A trailing suspension arm is built from two equal side plates, 25 mm apart, and you are designing the plate. Four go into each vehicle, 800 a year.

Origin at the pivot, y rearward, z up, in mm:
- Pivot boss, 30 diameter, at (0, 0).
- Wheel axle, 26 diameter, at (130, -55).
- M8 bolt through the shock's lower eye, at (200, -13).

Boss and axle are steel and become one piece with the plates. The shock leaves its eye forward and up, 41 degrees above level. From 35 mm along it is 46 mm across, wider than the gap between the plates. At full droop it swings 4 degrees closer to the arm.

Worst case for the whole arm: the wheel pushes 2,700 N up and 650 N forward, and the shock 2,600 N along its axis. Stones and mud strike it. Keep it light, because it is unsprung.

The plate links three points in one plane, so a flat laser-cut part does it. I use 5 mm S355, which welds to boss and axle.

The outline wraps the three points with radii of 21, 22 and 13 mm. A straight upper edge from pivot to eye would pass about 5 mm above the pivot's height at y = 158, where the shock's spring seat comes down to 7 below it. A hollow of 28 mm radius, centred at (125, -2), takes the edge under the shock.

Between pivot and axle the plate is about 41 mm deep. Two 20 mm holes on its centre line, where bending is least, save weight. The weakest section crosses the axle's hole. The shock's 2,600 N, on a lever of 78 mm, gives 202 N m there, or 101 per plate. With 1,380 mm³ that is 73 MPa.

The boss and axle holes have 0.4 mm of welding play. The eye's hole is 8.5 mm.

The part in CadQuery (millimetres):

```python
"""Rear arm cheek: one side plate, drawn flat with the pivot at the origin, x rearward, y up and its thickness along z.
ARMS gives places (y, z) from the vehicle's own origin; the pivot's place is taken off them below."""

import math
import cadquery as cq

BELT_T = 10
TREAD_H = 15
BIG_R, SMALL_R = 105, 90
CHEEK_T = 5
PIVOT_R, AXLE_R, LUG_R = 21, 22, 13
BOSS_D = 30
AXLE_D = 26
WELD_PLAY = 0.4
SHORT_SHOCK = dict(length=137, bump=24, droop=12, neck=30, buffer=10, coil=40, wire=5, turns=7)
LONG_SHOCK = dict(length=244, bump=46, droop=20, neck=39, buffer=20, coil=44, wire=6.5, turns=12)
EYE_BOLT_HOLE = 8.5
ARMS = {  # pivot, wheel axle, shock eye, the shock's angle from there, the hollow of the cheek's back, its lightening holes (y, z, d)
    "front": dict(pivot=(-72, 165), axle=(-185, BELT_T + TREAD_H + SMALL_R), eye=(-162, 226), angle=-6, shock=SHORT_SHOCK, wheel=SMALL_R, hollow=(-124, 197, 22), holes=[(-163, 156, 32), (-126, 147, 24)]),
    "middle": dict(pivot=(-28, 165), axle=(85, BELT_T + TREAD_H + SMALL_R), eye=(38, 160), angle=88, shock=SHORT_SHOCK, wheel=SMALL_R, hollow=None, holes=[(10, 152, 20), (44, 135, 20)]),
    "rear": dict(pivot=(220, 185), axle=(350, BELT_T + TREAD_H + BIG_R), eye=(420, 172), angle=139, shock=LONG_SHOCK, wheel=BIG_R, hollow=(345, 183, 28), holes=[(266, 165, 20), (302, 150, 20)]),
}


def toward(start, length, degrees):
    return start[0] + length * math.cos(math.radians(degrees)), start[1] + length * math.sin(math.radians(degrees))


def less(a, b):
    return a[0] - b[0], a[1] - b[1]


def bearing_of(a, b):
    return math.degrees(math.atan2(b[1] - a[1], b[0] - a[0]))


def tangents(circles):
    """For a band laid anticlockwise round circles (x, y, r): the direction from each one's centre to the point where it leaves the rim."""
    return [bearing_of(a, b) - math.degrees(math.acos((a[2] - b[2]) / math.dist(a[:2], b[:2]))) for a, b in zip(circles, circles[1:] + circles[:1])]


def band(circles):
    """The outline of such a band; a negative radius is a hollow."""
    out = tangents(circles)
    sketch = cq.Workplane("XY").moveTo(*toward(circles[-1], circles[-1][2], out[-1]))
    for k, c in enumerate(circles):
        wrap = (out[k] - out[k - 1]) % 360 - 360 * (c[2] < 0)
        sketch = (
            sketch.lineTo(*toward(c, c[2], out[k - 1]))
            .threePointArc(toward(c, c[2], out[k - 1] + wrap / 2), toward(c, c[2], out[k]))
        )
    return sketch.close()


arm = ARMS["rear"]

wheel, eye = less(arm["axle"], arm["pivot"]), less(arm["eye"], arm["pivot"])
circles = [(0, 0, PIVOT_R), (*wheel, AXLE_R), (*eye, LUG_R)] + ([(*less(arm["hollow"], arm["pivot"]), -arm["hollow"][2])] if arm["hollow"] else [])
sketch = band(circles if wheel[0] > 0 else circles[::-1])
for at, d in (((0, 0), BOSS_D + WELD_PLAY), (wheel, AXLE_D + WELD_PLAY), (eye, EYE_BOLT_HOLE), *((less(hole, arm["pivot"]), hole[2]) for hole in arm["holes"])):
    sketch = sketch.moveTo(*at).circle(d / 2)

result = sketch.extrude(CHEEK_T)
```
